A tilting cabinet leans against two of these, one pushed by hand into each post of its stand, and they set its angle. Taking the post's inner face as datum, the blind hole is 8 mm in diameter and 15 deep; the cabinet's side, 15 thick, lies from 4 to 19 mm out, and its rear edge must come to rest 4 mm from the hole's axis with a push of up to 85 N. The part must not drop out when unloaded or work out while the cabinet leans on it, it is moved about once a week in a dry bedroom, and 40,000 are needed a year.

Three diameters do the work, so it is turned from beech rod in one chucking. The shank is 7.8 mm and 14 long, free in the hole. A 2 mm wide groove takes a 5.5 x 1.5 O-ring, which stands at 8.5 mm and grips the 8 mm hole.

The bare end is 8 mm in diameter, which puts the cabinet's edge 4 mm from the axis. It reaches 23 mm out, past the whole side. Between them a collar, 14 across and 3 thick, sits in the 4 mm gap. The side overlaps it, so the peg can't slide out under load.

The groove, 5.5 mm at its root, is the weakest place. With the shank bearing at the hole's mouth and at its inner end, 85 N x 11.5 mm x 6 / 14 / 16.3 mm³ gives 26 MPa; beech breaks near 100. Both ends are chamfered 1 mm for easy entry.

The model, in FreeCAD:

```python
"""Tilt peg. Its collar lies between post and case, so that it can't come out while the cabinet leans on it."""

import FreeCAD as App
import Part
from FreeCAD import Vector

PEG_D, PEG_SHANK, PEG_GRIP, PEG_COLLAR, PEG_COLLAR_T = 8, 14, 20, 14, 3
PEG_PLAY = 0.2
PEG_LEAD = 1
GROOVE_D = 5.5
GROOVE_W = 2
GROOVE_OFF = 9

shank = Part.makeCylinder((PEG_D - PEG_PLAY) / 2, PEG_SHANK, Vector(0, 0, -PEG_SHANK))
grip = Part.makeCylinder(PEG_D / 2, PEG_COLLAR_T + PEG_GRIP)
collar = Part.makeCylinder(PEG_COLLAR / 2, PEG_COLLAR_T)
groove_base = Vector(0, 0, -GROOVE_OFF - GROOVE_W / 2)
groove = Part.makeCylinder(PEG_D, GROOVE_W, groove_base).cut(
    Part.makeCylinder(GROOVE_D / 2, GROOVE_W, groove_base)
)

peg = shank.multiFuse([grip, collar]).removeSplitter()
end_edges = [
    e
    for e in peg.Edges
    if min(abs(e.CenterOfMass.z - z) for z in (-PEG_SHANK, PEG_COLLAR_T + PEG_GRIP)) < 1e-4
]
peg = peg.makeChamfer(PEG_LEAD, end_edges).cut(groove)

result = peg
Part.show(result)
```
